The cast elbow of our robot arm is open at the back, so that a fitter can reach the joint's electronics. Please close it. Depths in mm from the casting's mouth, along its barrel; 0° is where the neck leaves.

- Casting: round, radius 61 at depth 108 and 58 at 150, wall 5.
- Its rear edge is a milled slant: depth 152 on the axis, 0.4 deeper per mm toward the neck.
- At 180° a slot 68 wide, with a round end, runs forward from that edge to depth 74. It gives access to the next joint's screws and must be closed too.
- M3 countersunk screws come inward through the wall at 90°, 125°, 235° and 270°, 9 before the edge. Inside, flats are milled there, leaving about 4.5 of wall.
- The electronics reach back to depth 133, with wires above them.

Fog and daily wiping, IP54. It comes off for every service. The outer line should run on smoothly. Ten a year.

I print the cap in PA12 powder and paint it to match the casting: ten a year pay for no mould, and the tongue and inner tabs would need slides in one.

A 3 mm shell, a little over 4 where it curves in at the back, carries the barrel's line on to a rounded end at depth 204, well clear of the wires. A tongue 65 mm wide fills the slot, so one piece closes both openings.

The edge stops 1.5 mm short of the casting all round. A 2 mm foam tape fits there and is squeezed by a quarter, to keep the fog out.

Four tabs, 10 mm wide and 5 mm thick, reach forward under the wall. Each has a 4 mm hole for a brass M3 insert, since bare plastic threads would wear out with repeated service. The tabs bear on the milled flats, so the screws pull insert against metal and neither the shell nor the foam takes their force.

The model, in build123d:

```python
"""Elbow cap."""

import math
from dataclasses import dataclass
from functools import cache
from build123d import *

PITCH = {3: 0.5, 4: 0.7, 5: 0.8, 6: 1, 8: 1.25, 10: 1.5, 12: 1.75, 16: 2}
CAP_HEAD = {3: 5.5, 4: 7, 5: 8.5, 6: 10, 8: 13, 10: 16}  # ISO 4762
SUNK_HEAD = {3: 6.72, 4: 8.96, 5: 11.2, 3.4: 6.9, 4.5: 9.2, 5.5: 11.4}  # ISO 10642 heads, and the countersinks of their clearance holes
DRILL_POINT = 0.3  # height of a drill's cone for each millimetre of its diameter
SEAM = 1  # gap between two links
J2_OUT = 70
FOREARM_OUT = 6
J4_RISE = 108
CAST_WALL, CAP_WALL, CAP_GAP, CAP_EDGE = 5, 3, 1.5, 5  # walls of casting and cap, the gap between them, and the rounding of the barrel's end
CAP_TAB = (10, 5)
TAB_TIP = 5
TAB_WALL = 4.5
OUTPUT_Z = 2
INPUT_L = 6.5
SHAFT_FLANGE = 4
BRAKE_L = 12
BOARD_Z = 13


@dataclass(frozen=True)
class Size:
    """A joint cartridge. Depths count from the mouth of its casting."""
    name: str
    flange: float  # strain wave unit: flange, its thickness, depth of its seat, screws
    flange_t: float
    seat: float
    pcd: float
    count: int
    screw: int
    body: float  # body and the depth of its end
    back: float
    output: float  # output face and its bolt circle
    hub_pcd: float
    shaft: float  # hollow input shaft, its flange and bolt circle
    bore: float
    input: float
    input_pcd: float
    stator: float  # frameless motor: outside, stack, end windings, gap and rotor bore
    stack: float
    winding: float
    gap: float
    rotor: float
    tie_pcd: float  # long screws through brake and motor housing
    brake: float
    disc: float  # torque disc: outside, thickness, outer bolt circle, windows, spokes
    disc_t: float
    disc_pcd: float
    window: tuple
    spoke: float
    seal: tuple
    wire: float  # motor wires over their insulation, and the hole for the three
    lead_hole: float

    @property
    def input_end(self):
        return self.back + INPUT_L

    @property
    def stack_start(self):
        return self.input_end + SHAFT_FLANGE + 4 + self.winding

    @property
    def housing_end(self):
        return self.stack_start + self.stack + self.winding + 10

    @property
    def brake_end(self):
        return self.housing_end + BRAKE_L

    @property
    def board(self):
        return self.brake_end + BOARD_Z

    @property
    def disc_top(self):
        return OUTPUT_Z + self.disc_t


LARGE = Size("Large", 110, 9, 19, 100, 8, 4, 90, 46.5, 76, 57, 35, 29, 56, 48, 70, 28, 5, 51, 40, 80, 68, 108, 10, 98, (35, 44), 9, (111, 115), 2.3, 5.5)
SMALL = Size("Small", 80, 7, 16, 72, 6, 3, 64, 42, 54, 40, 24, 19, 40, 33, 50, 14, 4, 35, 26, 56.5, 48, 80, 8, 72, (24.5, 31.5), 7, (81.5, 87), 1.8, 4.5)


@dataclass(frozen=True)
class Casting:
    """A link's housing: a barrel along -z round its cartridge, and a neck toward +x."""
    size: Size
    barrel: tuple  # rows: depth, radius
    neck: tuple  # rows: x, z, half height, half width, lean
    blend: float
    cap: tuple  # depth of the cap's seam on the axis, and its slope toward the neck
    socket: tuple  # bore of the neck's end, its depth, and the bore behind it
    driven: Size = None  # the joint whose torque disc is screwed to the neck
    cap_screws: tuple = (90, 125, 235, 270)  # round the barrel, from the neck


ELBOW = Casting(SMALL, ((0, 44.5), (50, 55), (108, 61), (150, 58), (184, 47), (204, 31)),
                tuple((x, -J4_RISE, r, r, 0) for x, r in ((0, 52), (30, 55), (J2_OUT - FOREARM_OUT - SEAM, 58))), 8, (152, 0.4), (LARGE.disc, LARGE.disc_top - SEAM, 86), LARGE)
CAP_SCREW_BACK = 9  # from a cap's seam to its screws


def flat(points, at=Plane.XY):
    """A sketch through (u, v) points; a third number rounds that corner."""
    face = Face(Wire.make_polygon([p[:2] for p in points]))
    for u, v, radius in (p for p in points if len(p) > 2):
        face = face.fillet_2d(radius, [face.vertices().sort_by_distance((u, v, 0))[0]])
    return face.moved(at.location)


def upright(at):
    """The plane through the z axis of at, with radius across and z up."""
    return Plane(at.origin, at.x_dir, -at.y_dir)


def prism(points, low, high, at=Plane.XY, mode=Mode.ADD):
    extrude(flat(points, at.offset(low)), high - low, dir=at.z_dir, mode=mode)


def polar(radius, angle):
    return radius * math.cos(math.radians(angle)), radius * math.sin(math.radians(angle))


def radial(radius, angle, z):
    return Plane((*polar(radius, angle), z), (0, 0, 1), (*polar(1, angle), 0))


@dataclass
class Holes:
    """Holes that enter the face at. kind: plain, sunk (for a countersunk head), reamed (through), dowel (blind, reamed), tapped (through) or blind (tapped)."""
    at: Plane
    spots: list
    d: float
    depth: float
    kind: str = "plain"

    @property
    def core(self):
        if self.kind in ("reamed", "dowel"):
            return round(self.d - 0.2, 1)
        return round(self.d - PITCH[self.d], 2) if self.kind in ("tapped", "blind") else self.d

    @property
    def drilled(self):
        return self.depth + (2.5 * PITCH[self.d] if self.kind == "blind" else 0.6 if self.kind == "dowel" else 0)

    def places(self, lift=0):
        return [self.at.location * Pos(u, v, lift) for u, v in self.spots]


def drill(*patterns):
    for h in patterns:
        r, core = h.d / 2, h.core / 2
        profile = [(0, 0), (r, 0), (r, -h.depth), (0, -h.depth)]
        if h.kind in ("blind", "dowel"):
            profile[3:] = [(core, -h.depth), (core, -h.drilled), (0, -h.drilled - h.core * DRILL_POINT)]
        if h.kind == "sunk":
            profile[:2] = [(0, 1), (SUNK_HEAD[h.d] / 2 + 1, 1), (r, r - SUNK_HEAD[h.d] / 2)]
        bit = Solid.revolve(flat(profile, Plane.XZ), 360, Axis.Z)
        add([bit.moved(place) for place in h.places()], mode=Mode.SUBTRACT)


@cache
def barrel(rows, wall=0):
    """A joint's bullet-shaped barrel, or the room inside it."""
    end, tip = rows[-1]
    with BuildPart() as body:
        with BuildSketch(Plane.XZ):
            with BuildLine():
                Spline([(r - wall * (1 + 0.2 * (s / end) ** 3), wall * (s / end) ** 4 - s) for s, r in rows])
                Polyline((tip - 1.2 * wall, wall - end), (0, wall - end), (0, 0), (rows[0][1] - wall, 0))
            make_face()
        revolve(axis=Axis.Z)
        if not wall:
            fillet(body.edges().sort_by(Axis.Z)[0], CAP_EDGE)
    return body.part.solid().rotate(Axis.Z, 180)


def neck(rows, wall=0):
    """The neck that leaves a barrel, lofted through oval sections, or the room inside it."""
    ovals = []
    for x, z, high, wide, lean in rows:
        along, rise = polar(1, lean)
        ovals.append(Wire([Edge.make_ellipse(high - wall, wide - wall, Plane((x, 0, z), (rise, 0, -along), (along, 0, rise)))]))
    return Solid.make_loft(ovals)


@cache
def skin(c):
    with BuildPart() as body:
        add(barrel(c.barrel))
        add(neck(c.neck))
        one, other = body.faces().filter_by(GeomType.PLANE, reverse=True).sort_by(SortBy.AREA)[-2:]
        fillet([e for e in one.edges() if any(e.is_same(f) for f in other.edges())], c.blend)
    return body.part


def beyond_seam(c, gap=0, draft=0):
    """All that lies on the cap's side of its slanted seam. The seam is milled flat; as cast it falls away from the parting by draft."""
    depth, slope = c.cap
    edge = [(-90, 90 * draft), (0, 0), (90, 90 * draft)] if draft else [(-90, 0), (90, 0)]
    section = flat([*edge, (90, -150), (-90, -150)], Plane((-90, 0, 90 * slope - depth - gap * math.hypot(1, slope)), (0, 1, 0), (1, 0, 0)))
    return Solid.extrude(section, (180, 0, -180 * slope))


def notch_width(c):
    return c.driven.hub_pcd + CAP_HEAD[c.driven.screw] + 4


def notch(c, gap=0):
    """Opening opposite the neck for the screws of the next joint; a tongue of the cap closes it."""
    half, z = notch_width(c) / 2 - gap, c.neck[-1][1]
    return Solid.extrude(flat([(-half, z + half, half - 0.01), (-half, z - 130), (half, z - 130), (half, z + half, half - 0.01)], Plane((-80, 0, 0), (0, 1, 0), (1, 0, 0))), (55, 0, 0))


@cache
def radius_at(c, depth):
    """The barrel's half width at that depth."""
    return max(p.Y for p, _ in barrel(c.barrel).find_intersection_points(Axis((0, 0, -depth), (0, 1, 0))))


def cap_tabs(c):
    """For each of a cap's screws: its angle and depth, a depth 3 behind the cap's rim there, and how far out its tab reaches."""
    for a in c.cap_screws:
        seam = c.cap[0] + round(c.cap[1] * polar(radius_at(c, c.cap[0]) - CAST_WALL, a)[0])
        depth = seam - CAP_SCREW_BACK
        yield a, depth, seam + CAP_GAP + 3, round(radius_at(c, depth) - TAB_WALL, 1)


def cap_side(c, gap):
    return beyond_seam(c, gap).fuse(notch(c, gap)) if c.driven else beyond_seam(c, gap)


c = ELBOW

wide, thick = CAP_TAB
with BuildPart() as part:
    add(skin(c))
    add(cap_side(c, CAP_GAP), mode=Mode.INTERSECT)
    add(barrel(c.barrel, CAP_WALL), mode=Mode.SUBTRACT)
    for a, depth, rim, reach in cap_tabs(c):  # the tabs carry the inserts, whose faces the screws clamp to the casting's wall
        tab, tip, root = upright(Plane.XY.rotated((0, 0, a))), TAB_TIP - depth, [(radius_at(c, s) - 1.5, -s) for s in (rim + 1, rim + 9)]
        prism([(reach - thick, tip), (reach - 1, tip), (reach, tip - 1), (reach, -rim), *root, (reach - thick, -rim - 2)], -wide / 2, wide / 2, tab)
        drill(Holes(radial(reach, a, -depth), [(0, 0)], 4, thick))

result = part.part
```
